Each of a roof washing robot's two disc brushes hangs from its spindle on this part, so twenty are needed a year. Heights are from the glass in the working position: the 20 mm spindle (6 mm key) has its shoulder at 91.7 and its end, with an M8 end screw and 30 mm washer, at 46.5; the disc has an 84 mm opening from 67 to 76 and stands on three rubber mounts, 30 mm across with M8 threads, on a 116 mm circle, their undersides at 37. The disc may shift 25 mm sideways in a collision of up to 1300 N, and the motor gives up to 9 N m. The head can sink another 21 mm on arms that then slope 37.7 degrees down to the front, and must still ride over clamps 20 mm high when pushed forward in the wet.

The hub has to reach down through the disc and carry it from below. Its barrel is 34 mm across within the disc's opening, which leaves the 25 mm of side play. Below that a 44 mm cup hides the end screw.

The flange is 198 mm across, with its foot at 28 mm. A ramp at 26 degrees climbs 15 mm to the rim, which is still 22 mm up when the head is lowest. Ramp, arm and friction angles must add to less than 90 degrees for the head to rise. Here that allows friction of 0.49; at 45 degrees it would be 0.13.

The rim stands higher than the mounts' seats, so the flange is a dish, with three 5 mm drains. The mounts' screws are countersunk so that no head catches a clamp.

It is turned from 6061-T6, with bore and barrel in one chucking. Then the holes are drilled and the keyway broached.

The part in CadQuery (millimetres):

```python
"""Brush hub. Reaches down through the disc, and carries it on the rubber mounts."""

import math
import cadquery as cq


def sin(degrees):
    return math.sin(math.radians(degrees))


def cos(degrees):
    return math.cos(math.radians(degrees))


PLATE = 3
CLEAR = {3: 3.4, 4: 4.5, 5: 5.5, 6: 6.6, 8: 9, 10: 11, 16: 17.5}  # clearance holes
DISC_TOP = 76
CUSHION_H = 30
CUSHION_PCD = 116
DISC_WEB = 9
TUB_X = 165
SHAFT_D = 20
KEYS = {14: (5, 3, 2.3), 18: (6, 3.5, 2.8), 20: (6, 3.5, 2.8)}  # DIN 6885 A by the shaft: width, depth in the shaft (P9), depth in the hub
HUB_X = 207
HUB_L = 40
HUB_FLANGE = 10
HUB_NOSE_D = 34
BRUSH_FLANGE_D, BRUSH_FLANGE_T, BRUSH_CUP = 198, 9, (44, 32, 6)  # the brush hub; its cup for the end screw: outside, bore, floor
RAMP_H, RAMP_ANGLE, RAMP_RIM = 15, 26, 3  # its flange is a dish, which lifts the head over 20 mm glass clamps even from its lowest position
DISH_FLOOR_D, DISH_ANGLE, DISH_DRAIN = 158, 30, 5  # inside that dish
SUNK_HEAD = 18  # countersink for ISO 10642 M8
BEARING_H = 33.3

OUTER_X = TUB_X + PLATE
BRUSH_HUB_Z = DISC_TOP + HUB_FLANGE
HUB_NOSE = HUB_X - OUTER_X - BEARING_H  # how far the hub reaches above BRUSH_HUB_Z, up to the spindle's shoulder, against which the end screw clamps it

CUSHION_Z = DISC_TOP - DISC_WEB - CUSHION_H
BRUSH_HUB_FOOT, BRUSH_HUB_END, BRUSH_HUB_TOP = CUSHION_Z - BRUSH_FLANGE_T, BRUSH_HUB_Z - HUB_L, round(BRUSH_HUB_Z + HUB_NOSE, 1)
DISH_TOP = BRUSH_HUB_FOOT + RAMP_H + RAMP_RIM


def dish_radius(z):
    """Inside the brush hub's dish."""
    return DISH_FLOOR_D / 2 + (z - CUSHION_Z) * cos(DISH_ANGLE) / sin(DISH_ANGLE)


def brush_hub_outline():
    """Corners (radius, z): from the top out to the flange's rim, from the foot out to it, and up into the cup."""
    nose, rim, (cup, bore, floor) = HUB_NOSE_D / 2, BRUSH_FLANGE_D / 2, BRUSH_CUP
    return ([(nose - 0.5, BRUSH_HUB_TOP), (nose, BRUSH_HUB_TOP - 0.5), (nose, BRUSH_HUB_END + floor + (cup - HUB_NOSE_D) / 2), (cup / 2, BRUSH_HUB_END + floor),
             (cup / 2, CUSHION_Z), (dish_radius(CUSHION_Z), CUSHION_Z), (dish_radius(DISH_TOP), DISH_TOP), (rim - 0.5, DISH_TOP), (rim, DISH_TOP - 0.5)],
            [(rim - RAMP_H * cos(RAMP_ANGLE) / sin(RAMP_ANGLE), BRUSH_HUB_FOOT), (rim, BRUSH_HUB_FOOT + RAMP_H)],
            [(bore / 2 + 0.5, BRUSH_HUB_FOOT), (bore / 2, BRUSH_HUB_FOOT + 0.5), (bore / 2, BRUSH_HUB_END)])


(top, foot, cup), bore = brush_hub_outline(), SHAFT_D / 2
hub = (
    cq.Workplane("XZ")
    .polyline([*top, *foot[::-1], *cup, (bore, BRUSH_HUB_END), (bore, BRUSH_HUB_TOP - 0.3), (bore + 0.3, BRUSH_HUB_TOP)])
    .close()
    .revolve(360, (0, 0), (0, 1))
)

key_width, _, key_depth = KEYS[SHAFT_D]
keyway = cq.Workplane("XY", origin=(0, 0, BRUSH_HUB_END)).box(
    bore + key_depth, key_width, BRUSH_HUB_TOP - BRUSH_HUB_END, centered=(False, True, False)
)
hub = hub.cut(keyway)

# the flange's underside, facing down
underside = cq.Workplane(cq.Plane(origin=(0, 0, BRUSH_HUB_FOOT), xDir=(-1, 0, 0), normal=(0, 0, -1)))
hub = (
    hub.copyWorkplane(underside)
    .polarArray(CUSHION_PCD / 2, 30, 360, 3)
    .hole(DISH_DRAIN, BRUSH_FLANGE_T)
)
hub = (
    hub.copyWorkplane(underside)
    .polarArray(CUSHION_PCD / 2, 90, 360, 3)
    .cskHole(CLEAR[8], SUNK_HEAD, 90, BRUSH_FLANGE_T)
)

result = hub
```
